This part is the fixed ring of a 5:1 planetary stage and also the wall between a motor adapter and an output flange, whose joint faces are 33.5 apart. Measured from the lower joint, three 27-tooth planets of module 0.6 run at 9.6 to 19.6, at radius 13.5 round an 18-tooth sun. Their 40 mm carrier fills 6 to 26. The adapter's spigot, 45.98 across, enters 5 from below and the flange's, of the same diameter, 6.5 from above; each carries an O-ring. Four M3 screws on a 52 circle pass from adapter to flange, and a 3 mm dowel on that circle, midway between two of them, stands 4 down from the flange. The ring's reaction is 5.1 N m, both ways, and 78 N per planet. The column outside is 62 square. 400 a year.

A 5:1 stage on an 18-tooth sun needs 72 teeth here. With 78 N per planet the flanks are lightly loaded, so I cut the teeth directly in the body and leave the 42CrMo4 as tempered. A quench after broaching would pull the teeth out of round, and nothing grinds them afterwards.

The teeth are broached, and the broach must pass right through. Both end bores are therefore 46, outside the root circle of 44.7. The toothed band runs from 8 to 21, a little past the planets at each end. Both 46 bores are ground in one holding, which puts adapter and flange on one axis, and their 0.5 lead-ins spare the O-rings.

The outside is 59, with a collar of 61.5 at the lower end. That leaves 1.3 inside the four 3.4 screw holes and 1.8 outside them. The dowel hole is 3.03, so the body slips on, and the dowel takes 5,100 / 26 = 196 N if the screws' grip gives way.

The part in CadQuery (millimetres):

```python
"""Ring body."""

from math import acos, cos, degrees, dist, pi, radians, sin, sqrt, tan
import cadquery as cq

LEAD, EDGE = 0.5, 0.3  # lead-in chamfer, broken edge
DOWEL_PLAY = 0.03  # of the flange's dowel in this body, which comes off it
CLEAR = {3: 3.4, 4: 4.5, 5: 5.5}  # ISO 273 medium
RING_DOWEL = (3, 8)
BODY_H = 33.5
PRESSURE = 20
STAGE_BACKLASH = 0.015
STAGE_M = 0.6
RING_Z = 72
SPIGOT_D = 46
TIE_PCD = 52
TIES = 4
BODY_D = 59
BODY_COLLAR_D = 61.5
BODY_COLLAR_H = 3.5
BODY_COLLAR_R = 1
RING_FROM = 8
RING_TO = 21
RING_DOWEL_ANGLE = 45
RING_DOWEL_DEPTH = 5.5


def polar(r, angle):
    return r * cos(radians(angle)), r * sin(radians(angle))


def ring_of(pcd, count, first=0):
    return [polar(pcd / 2, first + 360 * k / count) for k in range(count)]


TIE_HOLES = ring_of(TIE_PCD, TIES)
RING_DOWEL_AT = polar(TIE_PCD / 2, RING_DOWEL_ANGLE)


def chamfered(corners):
    """The points (diameter, z) of a half section whose corners are (diameter, z) or (diameter, z, chamfer)."""
    points = []
    for k, (d, z, *size) in enumerate(corners):
        for other in (corners[k - 1], corners[(k + 1) % len(corners)]) if size else ():
            share = size[0] / dist((d / 2, z), (other[0] / 2, other[1]))
            points.append((d + (other[0] - d) * share, z + (other[1] - z) * share))
        if not size:
            points.append((d, z))
    return points


def half_section(corners):
    return cq.Workplane("XZ").polyline([(d / 2, z) for d, z in chamfered(corners)]).close()


def pitch_d(module, teeth, helix=0):
    return module * teeth / cos(radians(helix))


def flank(module, teeth, backlash, shift=0, helix=0, internal=False):
    """One flank from root to tip, as (radius, degrees from the tooth's middle). Internal: the flank of a ring's gap."""
    r = pitch_d(module, teeth, helix) / 2
    pressure = acos(1 / sqrt(1 + (tan(radians(PRESSURE)) / cos(radians(helix))) ** 2))
    base = r * cos(pressure)
    below, above, play = (1, 1.25, -backlash) if internal else (1.25, 1, backlash)
    root, tip = r + module * (shift - below), r + module * (shift + above)
    half = (pi / 2 + 2 * shift * tan(radians(PRESSURE))) / teeth - play / (2 * r) + tan(pressure) - pressure
    first, last = (sqrt(max(v / base, 1) ** 2 - 1) for v in (root, tip))
    rolls = [sqrt(first**2 + (last**2 - first**2) * k / 4) for k in range(5)]
    points = [(base * sqrt(1 + t * t), degrees(half - t + acos(1 / sqrt(1 + t * t)))) for t in rolls]
    return [(root, points[0][1])] * (root < base) + points


def toothed(module, teeth, backlash, shift=0, helix=0, internal=False, first=0):
    """The outline of a gear, with a tooth at the angle first."""
    side = flank(module, teeth, backlash, shift, helix, internal)
    (root, foot), (tip, land), step = side[0], side[-1], 360 / teeth
    outline = cq.Workplane("XY").moveTo(*polar(root, first - foot))
    for k in range(teeth):
        middle = first + k * step
        rise, fall = ([polar(r, middle + hand * a) for r, a in side] for hand in (-1, 1))
        if len(side) > 5:
            outline = outline.lineTo(*rise[1])
        outline = (
            outline.threePointArc(rise[-3], rise[-1])
            .threePointArc(polar(tip, middle), fall[-1])
            .threePointArc(fall[-3], fall[-5])
        )
        if len(side) > 5:
            outline = outline.lineTo(*fall[0])
        outline = outline.threePointArc(polar(root, middle + step / 2), polar(root, middle + step - foot))
    return outline.close()


RING_BORE = STAGE_M * (RING_Z - 2)
BODY_SECTION = [
    (SPIGOT_D, 0, LEAD), (BODY_COLLAR_D, 0), (BODY_COLLAR_D, BODY_COLLAR_H), (BODY_D, BODY_COLLAR_H), (BODY_D, BODY_H, EDGE), (SPIGOT_D, BODY_H, LEAD),
    (SPIGOT_D, RING_TO), (RING_BORE, RING_TO, EDGE), (RING_BORE, RING_FROM, EDGE), (SPIGOT_D, RING_FROM)]

body = (
    half_section(BODY_SECTION)
    .revolve(360, (0, 0, 0), (0, 1, 0))
    .edges(cq.selectors.RadiusNthSelector(-1))
    .edges(">Z")
    .fillet(BODY_COLLAR_R)
)
body = body.cut(toothed(STAGE_M, RING_Z, STAGE_BACKLASH, internal=True).extrude(BODY_H))
body = (
    body.copyWorkplane(cq.Workplane("XY", origin=(0, 0, BODY_H)))
    .pushPoints(TIE_HOLES)
    .hole(CLEAR[3])
    .pushPoints([RING_DOWEL_AT])
    .hole(RING_DOWEL[0] + DOWEL_PLAY, RING_DOWEL_DEPTH)
)

result = body
```
